- One side wall of the guide that catches a wire's end under a rebar crossing and leads it round in a loop.
- Datum: loop centre; y away from the feeding jaw, z up.
- The 0.8 mm wire runs at a radius of 25 mm, and may arrive 3 mm to either side of its plane.
- The wall lies against a 3 mm core whose edge, at radius 25.4, turns the wire. An opposite wall closes the other side.
- All are held to the gun's block by two M3 screws at y 27 and 34, z 42.2. The block's seat begins at y 22 and ends at y 38, with its top at z 49.2.
- The crossing is up to 24 mm high, from z 13 down to −11. The wire must be caught below it.
- Three wraps a tie, hundreds of ties an hour, in cement dust.
- 50 a year.

Wire scrapes along this wall at every wrap, so it is C45, milled from plate, hardened and blackened. It is 3 mm thick.

Its inner edge is an arc of 20 mm radius. The core's edge lies at 25.4, so the wall stands 5.4 mm past it and makes a groove deep enough to hold the wraps side by side. The lower end reaches to z −13.8, below a 24 mm crossing, where the wire comes round.

The groove is only 3 mm wide, but the wire may be 3 mm off. The inner edges of the mouth are therefore flared by 2 mm at a shallow 30°. With the same flare opposite, the mouth is 7 mm wide, and the wire slides in without catching. The edge keeps 1 mm of thickness.

The upper end is a tab with two 3.4 mm holes. Its corner is rounded to 4 mm, to fit a milled seat in the block.

The part in CadQuery (millimetres):

```python
"""Guide cheek left. x and y are the brief's y and z, but run from the gun's origin: the loop's centre lies at (-1, -304.2). z = 0 is the wire's plane."""

import math
import cadquery as cq

CLEAR = {2: 2.4, 2.5: 2.9, 3: 3.4, 4: 4.5, 5: 5.5, 6: 6.6, 8: 9, 10: 11}  # ISO 273 clearance holes
GUN_END = -278
WIRE_Y = -26
NOSE_BLOCK = (32, 78, 33)
NOSE_BLOCK_Z = -234
NOSE_BLOCK_Y = -2
GRIP = 6
YOKE_H = 12
YOKE_Z = NOSE_BLOCK_Z - GRIP - YOKE_H  # the floor of the nose block
CHEEK_T = 3
GUIDE_CORE_T = 3
GUARD_Z = -291
GUIDE_SEAT = (21, YOKE_Z - 3)
SEAT_R = 4
GUIDE_SCREWS = [(26, -262), (33, -262)]
GUIDE_TIP = -318
GUIDE_FLARE = 2
FLARE_ANGLE = 30
CURL_Z = -306.5
LOOP_R = 25
GUIDE_INSIDE = 20
GUIDE_SWEEP = 50
LOOP_CENTRE = (WIRE_Y + LOOP_R, CURL_Z + 2.3)
NOSE_BACK = NOSE_BLOCK_Y + NOSE_BLOCK[1] / 2


def on_loop(r, angle):
    a = math.radians(angle)
    return (LOOP_CENTRE[0] + r * math.cos(a), LOOP_CENTRE[1] + r * math.sin(a))


def guide_plate(r, mouth, z, thickness):
    """x and y are the gun's y and z. r: the radius of the inner edge; mouth: where that edge begins."""
    (side, top), nose = GUIDE_SEAT, (on_loop(LOOP_R, GUIDE_SWEEP)[0] + 1, GUN_END - 2)
    return (
        cq.Workplane("XY", origin=(0, 0, z))
        .polyline([
            on_loop(r, 0), (mouth, GUIDE_TIP), (NOSE_BACK - 5, GUIDE_TIP), (NOSE_BACK, GUARD_Z),
            (NOSE_BACK, top - 0.5), (side, top - 0.5), (side, GUN_END + 4), nose, on_loop(r, GUIDE_SWEEP),
        ])
        .threePointArc(on_loop(r, GUIDE_SWEEP / 2), on_loop(r, 0))
        .close()
        .extrude(-thickness)
        .edges("|Z")
        .filter(lambda e: abs(e.Center().x - side) < 1e-6)
        .fillet(SEAT_R)
        .pushPoints(GUIDE_SCREWS)
        .hole(CLEAR[3])
    )


def flare(plate, z, depth):
    """Opens the mouth's edges of the face at z like a funnel."""
    slope = math.tan(math.radians(FLARE_ANGLE))
    spread = depth / slope
    r = GUIDE_INSIDE + spread
    profile = [(0, z), (r, z), (0, z - r * slope)]
    loop = cq.Workplane("XZ", origin=(*LOOP_CENTRE, 0))

    # the curl, the straight edge below it and the tip
    curl = loop.polyline(profile).close().revolve(90, (0, 0, 0), (0, 1, 0))
    straight = loop.polyline(profile).close().extrude(LOOP_CENTRE[1] - GUIDE_TIP + 5)
    tip = (
        cq.Workplane("YZ")
        .polyline([(GUIDE_TIP - spread, z), (GUIDE_TIP + spread, z), (GUIDE_TIP - spread, z - 2 * depth)])
        .close()
        .extrude(NOSE_BACK + 5)
    )
    return plate.cut(curl).cut(straight).cut(tip)


side = -1

cheek = guide_plate(GUIDE_INSIDE, on_loop(GUIDE_INSIDE, 0)[0], side * GUIDE_CORE_T / 2, CHEEK_T)
result = flare(cheek, side * GUIDE_CORE_T / 2, GUIDE_FLARE)
```
